- Carries a light lever forward from a hinge behind the shoulder, so that the lever can lie on top of the shoulder and follow a shrug.
- Datum: the hinge's axis, which points forward, at the arm's rear face.
- Hinge pin: knurled end 6.06 mm, 10 long, with a ring groove 4.6 mm across its root, 6 mm from its shoulder.
- Stop dowel: 4 mm, parallel to the axis, 10.5 outboard, pointing to the rear.
- Spring: hooks on a 4 mm post, 15 forward and 18 outboard, and pulls down with up to 5 N.
- Lever: its underside is 6 above the axis, with two M3 screws 101 and 117 forward. Its pad touches the shoulder 84 outboard.
- Load: the spring's moment of 85 N·mm, felt as about 1 N at the pad.
- Twist in this part reads as a false angle; keep it well below 0.5°.
- Four a year.

Twist decides the section. A 12 × 12 mm acetal bar, loaded by 85 N·mm over 109 mm, turns 85 × 109/(2,920 × 1,000) rad = 0.18°, which is acceptable. The bar is 125 mm long, which leaves 8 mm beyond the front screw.

Stop dowel and spring post both sit outboard of the bar. One lug at the rear end, out to 14.5 mm, holds both: the dowel from the rear face, the post from the side. Their holes would meet if the dowel's were deeper; as it is, about 2.5 mm is left between them.

The pin's hole is blind, so a 2 mm cross pin through the bar locks it in its groove. The lever's screws go into M3 threads through the full 12 mm, which suits a soft material.

With holes in three directions, the part is milled from acetal in three set-ups. The hollow beside the lug has an 8 mm radius, open to an ordinary cutter.

The model, in CadQuery:

```python
"""Shrug arm."""

import math
import cadquery as cq

BLOCK_T = 12
LEAD_IN = 0.3
PIN_HOLE = 6
PIN_DEPTH = 10.5
CROSS_D = 2
CROSS_AT = 6
PIN_GROOVE_D = 4.6
DOWEL_D = 4
DOWEL_HOLE = 3.97
STOP_R = 10.5
SPRING_Y = -15
SHRUG_ARM_L = 125
LEVER_Y = -109
LEVER_SCREWS = (-8, 8)
CROSS_OFF = (PIN_GROOVE_D + CROSS_D) / 2 + 0.05
STOP_REACH = STOP_R + DOWEL_D  # how far an edge that holds a stop dowel reaches from its pin


def tangent(a, b):
    """The straight from one circle (x, y, r) to the next. A circle of positive radius lies on its left."""
    dx, dy = b[0] - a[0], b[1] - a[1]
    heading = math.atan2(dy, dx) - math.asin((b[2] - a[2]) / math.hypot(dx, dy))
    right = math.sin(heading), -math.cos(heading)
    return [(x + r * right[0], y + r * right[1]) for x, y, r in (a, b)]


side, tip, lug = BLOCK_T / 2 - 1, 1 - SHRUG_ARM_L, SPRING_Y - 5
lug_start, lug_end = tangent((side + 9, lug - 10, -8), (STOP_REACH - 2, lug + 1, 2))

body = (
    cq.Workplane("XY")
    .moveTo(side + 1, tip)
    .lineTo(side + 1, lug - 10)
    .tangentArcPoint(lug_start, relative=False)
    .lineTo(*lug_end)
    .tangentArcPoint((STOP_REACH, lug + 1), relative=False)
    .lineTo(STOP_REACH, -1)
    .tangentArcPoint((STOP_REACH - 1, 0), relative=False)
    .lineTo(-side, 0)
    .tangentArcPoint((-side - 1, -1), relative=False)
    .lineTo(-side - 1, tip)
    .tangentArcPoint((-side, tip - 1), relative=False)
    .lineTo(side, tip - 1)
    .tangentArcPoint((side + 1, tip), relative=False)
    .close()
    .extrude(BLOCK_T / 2, both=True)
)

# Seats of a pivot pin and of its stop dowel, each with a lead-in at its mouth.
body = (
    body.copyWorkplane(cq.Workplane("ZX"))
    .pushPoints([(0, 0)])
    .cskHole(PIN_HOLE, PIN_HOLE + 2 * LEAD_IN, 90, PIN_DEPTH)
)
body = (
    body.copyWorkplane(cq.Workplane("ZX"))
    .pushPoints([(0, STOP_R)])
    .cskHole(DOWEL_HOLE, DOWEL_HOLE + 2 * LEAD_IN, 90, PIN_DEPTH)
)

# The cross pin grazes the pin's groove, however the pin is turned.
top = cq.Workplane("XY", origin=(0, 0, BLOCK_T / 2))
body = body.copyWorkplane(top).pushPoints([(-CROSS_OFF, -CROSS_AT)]).hole(CROSS_D)

body = (
    body.copyWorkplane(cq.Workplane("YZ", origin=(STOP_REACH, SPRING_Y, 0)))
    .pushPoints([(0, 0)])
    .cskHole(DOWEL_HOLE, DOWEL_HOLE + 2 * LEAD_IN, 90, PIN_DEPTH)
)
body = body.copyWorkplane(top).pushPoints([(0, LEVER_Y + y) for y in LEVER_SCREWS]).hole(3)

result = body
```
